Loose motor leads must not touch the solder joints of a C-shaped sensor board behind them, which covers radii of 19.4 to 30 mm round the motor's axis. Two M3 screws at 25 mm left and right of the axis carry spacers that hold this barrier 8 mm ahead of the board, where a ring magnet 38 mm across turns in its middle. The leads pass rearward to a slot centred 29.5 mm below the axis and come as near as 26.5 mm to that axis; the casing's bore is 75 mm, the air reaches 100 °C, and 1,000 are needed a year.

Nothing loads this part but the touch of a few wires, so a flat sheet is enough. PET film insulates well and stands 100 °C. At 0.5 mm it is stiff enough to span between two screws, and a cheap steel-rule die cuts outline and holes in one stroke.

The outside is 60 mm, the same as the board's. The bore is 40 mm, which leaves 1 mm round the turning magnet. That uncovers only a 0.6 mm rim of the board.

The two screw holes are 3.2 mm. They lie midway across the ring, with 3.4 mm of film on either side, so the film won't tear out there.

At the bottom the disc is cut off straight, 24 mm below the axis. The leads stay about 2.5 mm clear of that edge on their way to the slot, and can't chafe on it.

The part in CadQuery (millimetres):

```python
"""Insulating disc."""

import math

import cadquery as cq

BOARD_HOLE = 3.2
HALL_SCREW_R = 25
HALL_D = 60
DISC_BORE, DISC_FLAT, DISC_T = 40, -24, 0.5
HALL_SCREWS = [(i * HALL_SCREW_R, 0) for i in (1, -1)]

flat_x = math.sqrt((HALL_D / 2) ** 2 - DISC_FLAT**2)  # half the length of the flat

disc = (
    cq.Workplane("XY")
    .moveTo(-flat_x, DISC_FLAT)
    .lineTo(flat_x, DISC_FLAT)
    .threePointArc((0, HALL_D / 2), (-flat_x, DISC_FLAT))
    .close()
    .moveTo(0, 0)
    .circle(DISC_BORE / 2)
    .pushPoints(HALL_SCREWS)
    .circle(BOARD_HOLE / 2)
    .extrude(DISC_T)
)

result = disc
```
